Four copper ribbons, 1.0 x 0.2 mm, are gripped at y = ±19.5 and ±58.5 mm between this moving jaw and the sill of a window in an aluminium arm, which then stretches them with 64 N and draws them out at up to 1 m/s. From the middle of the sill the window measures 144 mm across and 22 mm up, with 3.5 mm corner radii, in an arm 16 mm thick; a round M6 cylinder rod comes down at y = 0 and closes the jaw from 4 mm open with 275 N, and in the open position it ends 11 mm above the sill, with its lock nut bearing at 18 mm. The sill sags about 0.25 mm more under the inner ribbons than under the outer ones, yet all four need about the same grip; 400 jaws are needed a year.

A stiff bar would follow the sill badly: it would rest on the two outer ribbons and let the inner ones slip. The jaw therefore has a central boss for the rod and a leaf 3.2 mm thick on each side. A quarter of the force, 69 N, bends a leaf at the outer ribbon by 69 x 48.5³/(3 x 210000 x 41) = 0.3 mm, close to the sill's sag. At the full 14 mm depth it would bend about 80 times less.

The boss is 14 mm high, which gives room for 9 mm of M6 thread in the middle of its top. Without this thread the rod can't hold the jaw; it reaches 7 mm into it, from 18 down to 11 mm above the sill. The 5 mm core hole is 11 mm deep, and 3 mm of steel stays under it. Lugs of the same height end the bar 0.1 mm from each side of the window, which keeps it from turning on the round rod. Their lower corners have a 4 mm radius and clear the window's 3.5 mm.

O1 tool steel is milled, tapped and hardened, so the leaves spring back and the face resists wear. The sides and the gripping face are ground afterwards.

The model, in build123d:

```python
"""Puller jaw."""

from build123d import *

X, Y, Z = Vector(1, 0, 0), Vector(0, 1, 0), Vector(0, 0, 1)
CUT = Mode.SUBTRACT
JAW_OPEN = 4
PULLER_ARM_T = 16
JAW_WINDOW = (144, 22)
JAW_TOP = 18
JAW_LEAF, JAW_LEAF_T = (10, 63), 3.2


def ends(span):
    return tuple(sorted(span)) if isinstance(span, tuple) else (-span / 2, span / 2)


def extent(span):
    low, high = ends(span)
    return high - low


def across(axis, at):
    """The sketch plane square to an axis; its coordinates are the other two, in the order x, y, z."""
    return {"x": Plane.YZ.offset(at), "y": Plane.XZ.offset(-at), "z": Plane.XY.offset(at)}[axis]


def pull(sketch, span, axis, mode):
    extrude(sketch.sketch, amount=extent(span), dir={"x": X, "y": Y, "z": Z}[axis], mode=mode)


def prism(corners, span, axis="z", mode=Mode.ADD):
    """An outline of (u, v) or (u, v, radius), extruded."""
    with BuildSketch(across(axis, ends(span)[0])) as sketch:
        with BuildLine():
            Polyline(*[c[:2] for c in corners], close=True)
        make_face()
        for u, v, radius in (c for c in corners if len(c) == 3):
            fillet(sketch.vertices().sort_by_distance((u, v, 0))[0], radius)
    pull(sketch, span, axis, mode)


def screw_holes(name):
    """Drills, taps and sinks what HOLES lists for a piece. Under each thread the core hole runs two pitches on."""
    patterns = {}
    for kind, at, along, d, depth, pitch in HOLES[name]:
        patterns.setdefault((kind, d, depth, pitch), []).append(Plane(at, z_dir=along))
    upright = (Align.CENTER, Align.CENTER, Align.MIN)
    for (kind, d, depth, pitch), mouths in patterns.items():
        with Locations(*mouths):
            if kind == "countersink":
                Cone(d / 2, d / 2 - depth, depth, align=upright, mode=CUT)
            else:
                Cylinder(d / 2, depth, align=upright, mode=CUT)
            if kind == "tap":
                Cylinder((d - pitch) / 2, depth + 2 * pitch, align=upright, mode=CUT)


def jaw_bar(stock=0):
    """stock: left on its sides and its gripping face."""
    side, under = JAW_WINDOW[0] / 2 - 0.1 + stock, JAW_OPEN - stock
    (boss, lug), leaf = JAW_LEAF, JAW_OPEN + JAW_LEAF_T
    half = [(side, under, 4), (side, JAW_TOP), (lug, JAW_TOP), (lug, leaf, 4.5), (boss, leaf, 4.5), (boss, JAW_TOP)]
    prism(half + [(-u, *rest) for u, *rest in reversed(half)], PULLER_ARM_T - 1, "x")


# Kind, mouth, direction, diameter, depth and pitch of each hole
HOLES = {"Puller jaw": [("tap", JAW_TOP * Z, -Z, 6, 9, 1)]}  # M6 in the boss, for the cylinder's rod

# Drawn open. Its leaves bend as far as the arm's sill sags, so that each ribbon gets a quarter of the force
with BuildPart() as piece:
    jaw_bar()
    screw_holes("Puller jaw")

result = piece.part
```
